- Joins a tank's welded drain pipe to a screwed nipple; 4,000 a year.
- Datum: inner face of the case's end wall, on the pipe's axis. Distances run inward.
- The pipe, 18 mm outside and 15 mm bore, ends 24.5 mm in and is welded to this part.
- The nipple has an R1/2 taper thread 13 mm long. The inner face of its hexagon stops 4 mm in, and the thread must tighten before that face touches anything.
- The tank, with this part on it, is lowered past the wall before the nipple goes in.
- The nipple's tightening torque must not reach the pipe's weld; a spanner can get in from below.
- Warm detergent at 0.02 bar; keep the 15 mm bore.

A spanner must hold this part while the nipple is tightened, so I start from hexagon bar and need no milled flats. It is 304, to weld to a stainless pipe. Drilling, boring and tapping are lathe work.

The 27 mm hexagon leaves (27 − 20.955) / 2 = 3 mm of wall outside the G1/2 thread.

The length adds up from the inside: a 6 mm seat for the pipe, a 2 mm shoulder with a 15 mm bore, and an 18 mm tapping hole, 26 mm in all. The thread is 14.5 mm deep and the nipple enters 12.5 mm, so it tightens on its taper and not on the bottom.

With the pipe on its shoulder, the outer end lies 4.5 mm inside the wall. It passes the wall freely and leaves 0.5 mm to the nipple's hexagon. The seat is bored 18.1 mm for an easy fit before welding.

The part in FreeCAD (millimetres):

```python
"""Drain socket. Z = 0 is the end that takes the pipe, 30.5 mm inside the wall; Z runs outward along the pipe's axis, to the nipple."""

import math

import FreeCAD as App
import Part
from FreeCAD import Vector

PIPE_D = 18
PIPE_WALL = 1.5
PIPE_PLAY = 0.1
G_HALF = 20.955
G_CORE = 19.2
G_DEEP = 14.5
BORE = PIPE_D - 2 * PIPE_WALL
SOCKET_L = 26
SOCKET_AF = 27
SOCKET_SEAT = 6
SOCKET_DRILL = 18

corner_r = SOCKET_AF / 2 / math.cos(math.radians(30))
corners = [
    Vector(corner_r * math.cos(math.radians(60 * i)), corner_r * math.sin(math.radians(60 * i)), 0)
    for i in range(6)
]
hexagon = Part.Face(Part.makePolygon(corners + [corners[0]]))
socket = hexagon.extrude(Vector(0, 0, SOCKET_L))
socket = socket.cut(Part.makeCylinder(BORE / 2, SOCKET_L))
socket = socket.cut(Part.makeCylinder((PIPE_D + PIPE_PLAY) / 2, SOCKET_SEAT))
socket = socket.cut(Part.makeCylinder(G_CORE / 2, SOCKET_DRILL, Vector(0, 0, SOCKET_L - SOCKET_DRILL)))
socket = socket.cut(Part.makeCylinder(G_HALF / 2, G_DEEP, Vector(0, 0, SOCKET_L - G_DEEP)))  # G1/2 port

result = socket.removeSplitter()
Part.show(result)
```
